Four wires, two of up to 2.6 mm and two of 1 mm, leave the end of a thin steel tube inside a robot joint and bend away sideways. The tube turns up to a full turn either way, so they would chafe on its cut edge. Protect them with a part that sits on the tube's end: outside Ø11.59, bore Ø10. An encoder ring leaves only the last 2.7 mm of the tube's outside free. The part is fitted last, by hand, and must stay on without glue. It's dry inside the joint. 3,000 a year.

Gripping the outside of the tube keeps the bore free for the wires, so the bush is a small cap with a hole. Its skirt is 2.5 mm long, which fits the 2.7 mm that the encoder ring leaves. The skirt's free bore is Ø11.25 on the Ø11.59 tube, 3% under the nominal seat, and holds by its own stretch. The wall is 1.5 mm.

Over the tube's end lies a lip 1.2 mm thick. Its hole is smaller than the tube's Ø10 bore, so that the wires touch plastic before they can reach the steel edge. The lip stretches with the skirt, by up to 3%, which would open a hole of Ø9.8 to about Ø10.1 and could bare the edge. So the hole is Ø9.2 when free; on the tube it opens to about Ø9.5, and the four wires still pass easily. The lip's outer edges are bevelled where the wires bend over them.

TPU is elastic enough to push on by hand and resists rubbing. At 3,000 a year such a small round piece suits injection moulding.

The part in CadQuery (millimetres):

```python
"""Large wire bush."""

import math
import cadquery as cq

RUBBER_FIT = 0.03
BUSH_WALL = 1.5
BUSH_GRIP = 2.5
BUSH_LIP = 1.2
TUBE_STEP = 0.4


class Module:
    """The sizes of one joint module that the bush needs: its wire tube's outside and bore, and the seat at the tube's rear end."""

    def __init__(m, tube):
        m.tube = tube
        m.tube_seat = m.tube[0] - TUBE_STEP


LARGE = Module(tube=(12, 10))


def chamfered(corners):
    """The outline through corners (r, z); a third number chamfers that corner."""
    outline = []
    for k, (r, z, *size) in enumerate(corners):
        for other in (corners[k - 1], corners[(k + 1) % len(corners)]) if size else ():
            share = size[0] / math.dist((r, z), other[:2])
            outline.append((r + (other[0] - r) * share, z + (other[1] - z) * share))
        outline += [] if size else [(r, z)]
    return outline


def section(corners):
    """Half the section of a round piece."""
    return cq.Workplane("XZ").polyline(chamfered(corners)).close()


def wire_bush_profile(m):
    """A cap over the tube's rear end, which lies at z = 0; its lip keeps the wires off the cut edge."""
    grip, lip = m.tube_seat / 2 * (1 - RUBBER_FIT), 0.46 * m.tube[1]  # the lip stretches with the skirt and still covers the edge
    return [(grip, -BUSH_GRIP, 0.3), (grip + BUSH_WALL, -BUSH_GRIP), (grip + BUSH_WALL - 0.1, BUSH_LIP, 0.4), (lip, BUSH_LIP, 0.5), (lip, 0), (grip, 0)]


corners = wire_bush_profile(LARGE)

result = section(corners).revolve(360, (0, 0, 0), (0, 1, 0))
```
